We need the bracket between a robot's tool block and a gripper that hangs beside it. Datum: the tool axis, z pointing away from the robot.

The block's underside is at z = 74, between x = −20 and 33. Two M5 screws come down through it at x = −9 and 10, with 4 mm pins at x = −16 and 17, all on y = −23. The gripper's flat side lies on y = −18. Its M4 screws arrive from the far side at x = −71 and −35, z = 95, and reach 9 mm past that face; its pin holes are at the same x, z = 112. A sensor box needs M3 threads at x = −43, z = 40 and 64.

Hoses pass beside the block, above z = 74, and reach x = −29 on y = −18. A blow-off nozzle stands out of the block's underside at x = 27, y = −23; it is up to 10 mm thick and ends at z = 122. Gripper and blank may weigh up to 3.2 kg, centred near (−53, 0, 130), in any attitude. Coolant spray. 450 a year.

One flat plate does it, standing on edge under the block with its face against the gripper. There is nothing to bend or weld, and both joints can be pinned accurately.

Strength hardly matters. With gravity across the plate, 31 N at 56 mm gives 1.8 N m, under 3 MPa where the block bears on it. The edge threads set the thickness: 10 mm leaves 2.5 mm on each side of an M5. The moment pulls on the two screws with about 1.8/0.005 = 360 N in all, far below their clamping force.

An arm reaches up beside the block for the sensor box. It stops at x = −33, 4 mm clear of the hoses. The gripper's threads go right through, so the screws get 9 mm of grip.

It is milled from 6061 plate and anodised. The holes in the edge are drilled in a jig, so that the gripper always hangs in the same place.

The model, in CadQuery:

```python
"""Carrier plate."""

import cadquery as cq

DOWEL_PLAY = 0.02  # in the part that comes off its dowels
PITCH = {2.5: 0.45, 3: 0.5, 4: 0.7, 5: 0.8, 6: 1, 8: 1.25}


def stepped_hole(d, depth, drill, drill_depth):
    """A blind hole that goes up from the origin, with its drilled end above it."""
    return (
        cq.Workplane("XZ")
        .polyline([
            (0, 0), (d / 2, 0), (d / 2, depth), (drill / 2, depth),
            (drill / 2, drill_depth), (0, drill_depth + 0.3 * drill),
        ])
        .close()
        .revolve(360, (0, 0), (0, 1))
    )


NECK = (40, 33)  # the round neck that carries the block: its diameter, and the z where it ends and the block and the plate's arm begin
HEAD = ((-20, 33), (-44, 21), (NECK[1], 74))  # the block that shares out the air
CARRIER_Y = (-28, -18)
CARRIER_OUTLINE = [(21, HEAD[2][1], 0), (21, 132, 4), (-34, 132, 6), (-40, 156, 4), (-66, 156, 4), (-76, 124, 6), (-76, 88, 6), (-64, 74, 6),
                   (-64, NECK[1], 6), (-33, NECK[1], 4), (-33, HEAD[2][1], 3.5)]
CARRIER_FRONT = cq.Workplane("XZ", origin=(0, CARRIER_Y[0], 0))
CARRIER_MIDDLE = sum(CARRIER_Y) / 2
CARRIER_SCREW = 5
CARRIER_SCREWS = [(x, CARRIER_MIDDLE) for x in (-9, 10)]
CARRIER_DOWELS = [(x, CARRIER_MIDDLE) for x in (-16, 17)]
TOOL_DOWEL = (4, 10)  # size and length; two pin the plate to the block, and two pin the gripper to the plate
SPLITTER_AT = (-43, 52)
SPLITTER_SCREWS = [(0, -12), (0, 12)]
GRIPPER = (-53, 68)
GRIPPER_MOUNTS = [(-18, 27), (18, 27)]
GRIPPER_DOWELS = [(-18, 44), (18, 44)]


def make_carrier_plate():
    plate = (
        CARRIER_FRONT
        .polyline([(x, z) for x, z, _ in CARRIER_OUTLINE])
        .close()
        .extrude(CARRIER_Y[0] - CARRIER_Y[1])
    )
    for x, z, radius in CARRIER_OUTLINE:
        if radius:
            plate = plate.edges(cq.selectors.NearestToPointSelector((x, CARRIER_MIDDLE, z))).fillet(radius)

    # head
    pitch = PITCH[CARRIER_SCREW]
    screw_hole = stepped_hole(CARRIER_SCREW, 11.5, CARRIER_SCREW - pitch, 11.5 + 2 * pitch)
    for x, y in CARRIER_SCREWS:
        plate = plate.cut(screw_hole.translate((x, y, HEAD[2][1])))

    # head dowels
    dowel = TOOL_DOWEL[0] + DOWEL_PLAY
    dowel_depth = TOOL_DOWEL[1] / 2 + 0.5
    dowel_hole = stepped_hole(dowel, dowel_depth, dowel - 0.2, dowel_depth + 0.5)
    for x, y in CARRIER_DOWELS:
        plate = plate.cut(dowel_hole.translate((x, y, HEAD[2][1])))

    # gripper, gripper dowels and splitter
    for (x0, z0), spots, d in [
        (GRIPPER, GRIPPER_MOUNTS, 4),
        (GRIPPER, GRIPPER_DOWELS, TOOL_DOWEL[0]),
        (SPLITTER_AT, SPLITTER_SCREWS, 3),
    ]:
        plate = (
            plate.copyWorkplane(CARRIER_FRONT)
            .pushPoints([(x0 + x, z0 + z) for x, z in spots])
            .hole(d)
        )
    return plate


result = make_carrier_plate()
```
